An 80 kg load hangs under the drone on a ring of 12 mm bar, and this piece holds it until a latch turns away. Take the pivot as datum, an 8 mm shoulder screw between two cheeks 15 mm apart. The ring hangs 19 mm along from it. The latch is a hardened half-round shaft of 9.98 mm, with its axis 67.8 mm along and 4.7 mm below. The load must not try to turn the latch. When the latch's flat comes round, your piece must fall through 90 degrees by itself; pushed back up by hand, it must nudge the latch aside and pass 2 degrees beyond shut. Two 6 mm pins stop it, at 53.6 along and 12.9 above, and at 11 behind and 12 below. Snatching doubles the load. Dust and rain. 60 a year.

It is a plain lever, 16 mm high and reaching 66 mm from the pivot, so the latch sees far less than the load: 785 N × 19 mm over a 56 mm effective arm is about 265 N.

Under the tip is a 30 degree ramp. It rests on the latch's round side, so the force points through the latch's axis and doesn't turn it. When the hook is closed by hand, the top of its tip pushes the latch aside. A hollow, 9 mm in radius and 2 mm deep, keeps the ring at its place. The section under it, 14.2 by 14 mm, sees about 23 MPa, and 46 MPa in a snatch.

The thickness of 14.2 mm leaves 0.8 mm between the cheeks, so grit doesn't jam the fall. I profile and ream it from 7075-T6 plate, then turn it over and face it to width. Hard anodising protects the ramp.

The part in FreeCAD (millimetres):

```python
"""Cargo hook."""

import math

import FreeCAD as App
import Part
from FreeCAD import Vector

PIN_D = 8
KEEL_T = 15
THROAT = (16, 1, -188)
HOOK_PIVOT = (-18, -212)
HOOK_H = 16
HOOK_L = 66
HOOK_T = KEEL_T - 0.8
HOOK_BORE = PIN_D + 0.03
HOOK_RAMP = 30


def hook_outline():
    r = HOOK_H / 2
    ramp_start = Vector(HOOK_L - r / math.tan(math.radians(HOOK_RAMP)), -r, 0)
    tip = Vector(HOOK_L, 0, 0)
    tip_angle = math.asin(r / HOOK_L)
    tip_mid = Vector(HOOK_L * math.cos(tip_angle / 2), HOOK_L * math.sin(tip_angle / 2), 0)
    tip_top = Vector(HOOK_L * math.cos(tip_angle), r, 0)

    hollow = Vector(THROAT[1] - HOOK_PIVOT[0], HOOK_H / 2 + 7, 0)  # the ring lies in this hollow
    hollow_r = 9
    half = math.sqrt(hollow_r**2 - (hollow.y - r) ** 2)
    hollow_right = Vector(hollow.x + half, r, 0)
    hollow_low = Vector(hollow.x, hollow.y - hollow_r, 0)
    hollow_left = Vector(hollow.x - half, r, 0)

    top = Vector(0, r, 0)
    bottom = Vector(0, -r, 0)
    edges = [
        Part.LineSegment(bottom, ramp_start).toShape(),
        Part.LineSegment(ramp_start, tip).toShape(),
        Part.Arc(tip, tip_mid, tip_top).toShape(),
        Part.LineSegment(tip_top, hollow_right).toShape(),
        Part.Arc(hollow_right, hollow_low, hollow_left).toShape(),
        Part.LineSegment(hollow_left, top).toShape(),
        Part.Arc(top, Vector(-r, 0, 0), bottom).toShape(),
    ]
    return Part.Face(Part.Wire(edges))


hook = hook_outline().extrude(Vector(0, 0, HOOK_T))
hook = hook.cut(Part.makeCylinder(HOOK_BORE / 2, HOOK_T))

result = hook
Part.show(result)
```
